A robot's bridge drives itself along a fixed steel rack. This gear sits on the drive's output shaft.

Depths are measured down from the drive's mounting face.
- The shaft is 8 mm in diameter and ends at 26 mm. From 6 mm down it has a flat, 0.5 mm deep.
- The mounting plate is 12 mm thick with a 32 mm hole. The drive's spigot fills the top 1.5 mm of it. Drive and gear go in together from above.
- The rack has module 1.5, 20° teeth from 18 to 28 mm down. Its pitch line is 13.5 mm from the shaft's axis.
- The surface under the rack is at 28 mm.
- Force at the rack is 130 N continuous and 260 N peak, both ways, at up to 600 mm/s.
- 150 a year.

A pitch radius of 13.5 mm at module 1.5 means 18 teeth. Hobbed at 20°, that is just enough to avoid undercut. The tip diameter of 30 mm passes the 32 mm hole, so the gear can be fixed to the shaft on the bench.

The teeth are 10 mm wide and end 1 mm above the surface below, which leaves 9 mm in mesh. At 260 N the root stress is about 260 / (9 x 1.5 x 0.31) = 62 MPa, easy for C45, which also wears well against a steel rack.

Above the teeth is an 18 mm hub, 13 mm long. It carries an M4 set screw at 10 mm depth, where the shaft has its flat. The peak torque of 3.5 N m puts about 1,000 N on that screw, so it needs the flat and a nylon patch on its thread. The 5 mm hub wall hides the screw completely.

CAD program (CadQuery, mm):

```python
"""X pinion. Z points up along the shaft's axis; the drive's mounting face is at z = 593, so a depth in the brief is 593 - z."""

import math
import cadquery as cq

BEAM_Z = (485, 565)
PRESSURE_ANGLE, BACKLASH = math.radians(20), 0.05


def gear(module, teeth, span):
    """Involute teeth about the origin, one tooth on the sketch's first axis."""
    pitch = module * teeth / 2
    base, root, tip = pitch * math.cos(PRESSURE_ANGLE), pitch - 1.25 * module, pitch + module

    def involute(r):
        a = math.acos(min(base / r, 1))
        return math.tan(a) - a

    def half(r):
        return (math.pi * module / 2 - BACKLASH) / (2 * pitch) + involute(pitch) - involute(r)

    def point(r, a):
        return (r * math.cos(a), r * math.sin(a))

    profile = cq.Workplane("XY", origin=(0, 0, span[0])).moveTo(*point(root, -half(base)))
    for k in range(teeth):
        a, following = 2 * math.pi * k / teeth, 2 * math.pi * (k + 1) / teeth
        profile = (
            profile.lineTo(*point(base, a - half(base)))
            .threePointArc(point(pitch, a - half(pitch)), point(tip, a - half(tip)))
            .threePointArc(point(tip, a), point(tip, a + half(tip)))
            .threePointArc(point(pitch, a + half(pitch)), point(base, a + half(base)))
            .lineTo(*point(root, a + half(base)))
        )
        if k < teeth - 1:
            profile = profile.lineTo(*point(root, following - half(base)))
    return profile.close().extrude(span[1] - span[0])


GUIDE_TOP = 16
FOOT_Z = (BEAM_Z[1] + GUIDE_TOP, BEAM_Z[1] + GUIDE_TOP + 12)
X_MODULE = 1.5
X_TEETH = 18
X_MOTOR_SHAFT = 8


def make_x_pinion():
    hub_z = (BEAM_Z[1] + 11, FOOT_Z[0] + 8)
    hub = cq.Workplane("XY", origin=(0, 0, hub_z[0])).circle(18 / 2).extrude(hub_z[1] - hub_z[0])
    bore = (
        cq.Workplane("XY", origin=(0, 0, BEAM_Z[1]))
        .circle(X_MOTOR_SHAFT / 2)
        .extrude(FOOT_Z[1] - BEAM_Z[1])
    )
    screw = cq.Workplane("XZ", origin=(0, 0, FOOT_Z[0] + 2)).circle(4 / 2).extrude(10)
    return gear(X_MODULE, X_TEETH, (BEAM_Z[1] + 1, BEAM_Z[1] + 11)).union(hub).cut(bore).cut(screw)


result = make_x_pinion()
```
